A servo inside a tilting platform has its output held still by a fixed shaft. You are designing the link between the two.

Datum: the outer face of the servo's horn, z along the axis toward the shaft. The horn has one arm, 1.5 mm thick, 8.5 mm to its tip's centre, with a 2.3 mm hole at 6.5 mm for a 2.2 mm tapping screw from its far side. An M2.5 × 6 screw on the axis, head 5 × 2.1 mm, must clamp coupling and horn to the output; 1 mm of horn lies under it. The shaft's end is 5.9 mm across, starts at z 4.2 and has a 2 mm cross hole at z 6.8 for a spring pin.

The platform's walls turn round you: roof and floor 5.2 mm from the axis, end wall at z 10.2, and 11.4 mm of room on the horn arm's side. Use them to stop the tilt within 5° past ±15°. Torque is 0.15 N·m at stall; 100 a year.

The spring pin's holes are the most loaded spot. With a 9.6 mm body round a 6 mm bore, the 2 mm pin bears at 150 / (2 × (4.8² − 3²)) = 5.3 MPa, which solid PETG carries.

The body is 9.8 mm long. Under the shaft a 5.3 mm well goes down to a 1.6 mm web. The M2.5 screw's head clamps on that web, and 6 − 1.6 − 1 = 3.4 mm of thread reaches the output.

An arm 5.4 mm thick lies along the horn's arm and takes the tapping screw, so torque does not rest on the clamp alone. Its tip, 2.5 mm in radius at 8.5 mm, is also the stop: it meets roof or floor at 18.5°, 3.5° past the range.

It is printed on the horn's face. The shaft's bore is reamed and the cross hole drilled in one jig, so the pin goes through both pieces.

CAD program (CadQuery, mm):

```python
"""Tilt coupling. Screwed to the tilt servo's horn, and pinned to the shaft. z = 0 is the horn's face, and its arm lies toward +x"""

from math import acos, cos, degrees, radians, sin
import cadquery as cq

SPRING_PIN_D = 2
LEAD_IN = 0.4
EAR_PILOT = 1.9
HORN_REACH = 8.5
HORN_HOLE_AT = 6.5
HORN_SCREW_HEAD = 5
BUSH_CHAMFER = 0.3
COUPLING_D, COUPLING_L, COUPLING_HOLE, COUPLING_WEB, COUPLING_FLOOR, COUPLING_PIN_AT = 9.6, 9.8, 2.6, 1.6, 4.2, 6.8
CRANK_T = 5.4
CRANK_TIP_R = 2.5
SHAFT_D = 6


def polar(r, angle):
    return r * cos(radians(angle)), r * sin(radians(angle))


lean = degrees(acos((COUPLING_D / 2 - CRANK_TIP_R) / HORN_REACH))
(root_x, root_y), (tip_x, tip_y) = polar(COUPLING_D / 2, lean), polar(CRANK_TIP_R, lean)

arm = (
    cq.Workplane("XY")
    .moveTo(root_x, -root_y)
    .lineTo(HORN_REACH + tip_x, -tip_y)
    .threePointArc((HORN_REACH + CRANK_TIP_R, 0), (HORN_REACH + tip_x, tip_y))
    .lineTo(root_x, root_y)
    .close()
    .extrude(CRANK_T)
)
pin_hole = (
    cq.Workplane("YZ", origin=(0, 0, COUPLING_PIN_AT))
    .circle(SPRING_PIN_D / 2)
    .extrude(COUPLING_D, both=True)
)
coupling = (
    cq.Workplane("XY")
    .circle(COUPLING_D / 2)
    .extrude(COUPLING_L)
    .union(arm)
    .faces(">Z").edges().chamfer(LEAD_IN)
    .faces(">Z").workplane(origin=(0, 0, COUPLING_L))
    .hole(SHAFT_D, COUPLING_L - COUPLING_FLOOR)
    .faces(">Z").edges(cq.selectors.RadiusNthSelector(0)).chamfer(BUSH_CHAMFER)
    .faces(">Z").workplane(origin=(0, 0, COUPLING_L))
    .cboreHole(COUPLING_HOLE, HORN_SCREW_HEAD + 0.3, COUPLING_L - COUPLING_WEB)
    .pushPoints([(HORN_HOLE_AT, 0)])
    .hole(EAR_PILOT)
    .cut(pin_hole)
)

result = coupling
```
